Our pipe crawler needs a bumper in front of its camera. Datum: centre of the middle axle; x forward, y left, z up.

It is held on both flanks by clamps with a channel 10.1 wide and deep, against a flat face at y ±66, from x 193.5 to 212.5, centred on z 15.5. An M5 set screw in the middle of each clamp presses the bumper against that face. On its way forward it must pass between the front tyres, whose inner faces are at y ±84, and a lamp that is 94 wide and reaches x 267. The lens face stands at x 429 when it looks ahead, and the camera reaches x 444 as it swings. A wall ahead must meet the bumper before the camera. The crew may also set the nose down on it, so it should carry the full weight, 200 N, at its tip. It lives in sewage and gets dragged over concrete. Make 150 a year, and stay short of x 490.

One bent tube does the whole job: a U with two straight legs and a half circle in front. It has no joints to crack and no corners to catch. I use cold-drawn 316 stainless, which stands sewage and needs no coating that concrete would scrape off.

The clamps fix the outside at 10 mm. Lying against the flat faces, the legs' centres are at y ±71. That leaves 8 to the tyres and 19 to the lamp. The same 71 is the bend's radius, seven times the tube's diameter, so one plain bend joins both legs.

Its centre at x 395 brings the front to x 471, 42 ahead of the lens face and 27 ahead of the swinging camera.

The wall is 2 mm. With 200 N at the tip, each leg carries 100 N at 253 mm from its clamp: 25.3 N m on a section modulus of 85 mm³, about 300 MPa. The drawn tube yields at 450.

The part in build123d (millimetres):

```python
"""Guard. Cold-drawn tube, of 450 MPa yield.
The origin is the bend's centre, which lies at x 395, y 0, z 15.5 from the centre of the middle axle."""

from build123d import *

GUARD_Y = 71
GUARD_D = 10
GUARD_WALL = 2
GUARD_BEND_X = 395
GUARD_END = 193

with BuildPart() as guard:
    with BuildLine() as path:
        Line((GUARD_END - GUARD_BEND_X, -GUARD_Y), (0, -GUARD_Y))
        CenterArc((0, 0), GUARD_Y, -90, 180)
        Line((0, GUARD_Y), (GUARD_END - GUARD_BEND_X, GUARD_Y))
    with BuildSketch(Plane(path.line @ 0, z_dir=path.line % 0)):
        Circle(GUARD_D / 2)
        Circle(GUARD_D / 2 - GUARD_WALL, mode=Mode.SUBTRACT)
    sweep()

result = guard.part
```
